On top of a hollow post in a robot's elbow sits an aluminium belt pulley that is turned a little to square the robot's hand and then clamped. Six M4 screws on a 35 mm circle pass through arc slots in it, 4.5 mm wide and ±7.5° long, into the post. This part goes between the screw heads and the pulley, so that the heads neither dig into the slots' edges nor drag the setting round. The pulley must hold 54 N m. Its top face is flat out to 52 mm, where the tooth roots begin, and the belt is put on over this part afterwards. A lead and a tube come up through the post's 26 mm bore and cross 11 mm above the pulley. 20 are needed a year.

Tightened hard, an M4 head of 7 mm rests on just over a millimetre of soft aluminium each side of its slot. One common ring bridges all six slots and can't turn with a single screw, so the setting stays put while the screws are tightened in turn.

Stainless 304, 2 mm thick, is hard enough for the heads and is simply laser cut flat. With 4 mm heads on top it takes 6 of the 11 mm below the leads. The bore is 26 mm, level with the post's. The outside is 48 mm, inside the tooth roots, so the belt drops past it; that leaves 4.2 mm of metal outside the 4.5 mm holes and 2.2 mm inside.

With class 12.9 screws at about 6.5 kN each, friction between pulley and post holds 6 x 6,500 x 0.15 x 0.0175 = 102 N m, nearly twice the need.

CAD program (build123d, mm):

```python
"""Clamp ring."""

import math
from build123d import *

def polar(radius, angle, centre=(0, 0)):
    return centre[0] + radius * math.cos(math.radians(angle)), centre[1] + radius * math.sin(math.radians(angle))


CLEARANCE = {3: 3.4, 4: 4.5, 5: 5.5, 6: 6.6, 8: 9, 10: 11}
SHEET = 2
POST_BORE = 26
POST_TOP_CIRCLE, POST_TOP_ANGLES = 35, range(30, 360, 60)
POST_TOP_SCREWS = [polar(POST_TOP_CIRCLE / 2, a) for a in POST_TOP_ANGLES]
CLAMP_RING_D = 48  # under it six screws hold the pulley with 100 N m, nearly twice the 54 that it must hold


def disc(diameter, *centres):
    with BuildSketch() as plan:
        with Locations(*(centres or [(0, 0)])):
            Circle(diameter / 2)
    return plan.sketch


def pad(sketch, start, end, plane=Plane.XY, mode=Mode.ADD):
    extrude(plane.offset(start) * sketch, amount=end - start, dir=plane.z_dir, mode=mode)


def pocket(sketch, start, end, plane=Plane.XY):
    pad(sketch, start, end, plane, Mode.SUBTRACT)


def above(z, points=((0, 0),)):
    return [Pos(x, y, z) for x, y in points]


def sink(spots, *section):
    """A round hole through (radius, depth) corners at each spot."""
    corners = [(0, 0, 0)] + [(r, 0, -depth) for r, depth in section]
    tool = Solid.revolve(Face(Wire.make_polygon(corners)), 360, Axis.Z)
    with Locations(*spots):
        add(tool, mode=Mode.SUBTRACT)


def drill(spots, diameter, depth):
    sink(spots, (diameter / 2, 0), (diameter / 2, depth), (0, depth))


def clear(spots, size, depth):
    drill(spots, CLEARANCE[size], depth)


with BuildPart() as part:
    pad(disc(CLAMP_RING_D), 0, SHEET)
    pocket(disc(POST_BORE), 0, SHEET)
    clear(above(SHEET, POST_TOP_SCREWS), 4, SHEET)

result = part.part
```
